The flywheel of our gyroscope toy has a stack of steel rings with bare stamped edges, and children will touch it at 5,800 rpm. Design the shell that covers the outside and underside of that stack. It should also pick up a little light from lamps above.

Measure from the axis, and upward from the steel's lower face. The rings are 78 outside, 66 inside, 8 high. On top lies a disc, 78 across and 1.4 thick. The disc's skirt, 65.2 across, comes down through the rings and on through your piece. Its end is then formed outward into a lip 67.2 across and 0.7 high, which must clamp your piece to the steel and not stand out below it.

Fixed posts leave a radius of 42.1 clear. The frame below comes within 2.9 of the steel. 200,000 a year.

Fingers meet this piece first, so it is a smooth band with no spokes or edges to catch. Translucent ABS lets in the lamps' stray light and moulds in two plates, parted at the open edge.

The band is 81 mm across and about 1.1 thick, which leaves 1.6 mm to the posts. The spin hardly loads it: 1,050 kg/m³ × (24.6 m/s)² = 0.6 MPa. It stands 9.2 mm above the steel's lower face and so covers the rings and nearly all of the disc's edge. The steel has 0.3 mm of room all round and never pushes on the band.

A 1.5 mm floor closes the underside. Its 65.4 bore centres on the skirt with 0.2 of play. A recess, 67.4 across and 0.7 deep, takes the formed lip flush and leaves 0.8 mm of floor clamped against the steel.

The model, in CadQuery:

```python
"""Flywheel rim. The translucent band round the steel rings: the lamps shine down inside it, onto the disc, and give it only stray light.

Origin on the axis, in the rim's underside, which is 1.5 below the steel's lower face; Z points up."""

import math
import cadquery as cq

DRAFT = 0.7
LEAD_IN = 0.3
SLIP = 0.1
RUN = 0.2
WIDE = 0.6
FLY_R = 40.5
FLY_BAND_H = 10.7
FLY_FLOOR = 1.5
WEIGHT_D = 78.0
WEIGHT_BORE = 66.0
BEAD_W = 1.0
BEAD_H = 0.7
SKIRT_R = (WEIGHT_BORE - WIDE - RUN) / 2
SLOPE = math.tan(math.radians(DRAFT))


room, bore_r, rebate_r = (WEIGHT_D + WIDE) / 2, SKIRT_R + RUN / 2, SKIRT_R + BEAD_W + SLIP
lean = FLY_BAND_H * SLOPE
rim = (
    cq.Workplane("XZ")
    .polyline([(rebate_r, 0), (FLY_R - lean - LEAD_IN, 0), (FLY_R - lean, LEAD_IN), (FLY_R, FLY_BAND_H), (room + lean, FLY_BAND_H), (room, FLY_FLOOR),
               (bore_r + LEAD_IN, FLY_FLOOR), (bore_r, FLY_FLOOR - LEAD_IN), (bore_r, BEAD_H), (rebate_r, BEAD_H)])
    .close()
    .revolve(360, (0, 0, 0), (0, 1, 0))
    .edges("%CIRCLE")
    .filter(lambda e: abs(e.radius() - room) < 0.01)
    .fillet(LEAD_IN)
)

result = rim
```
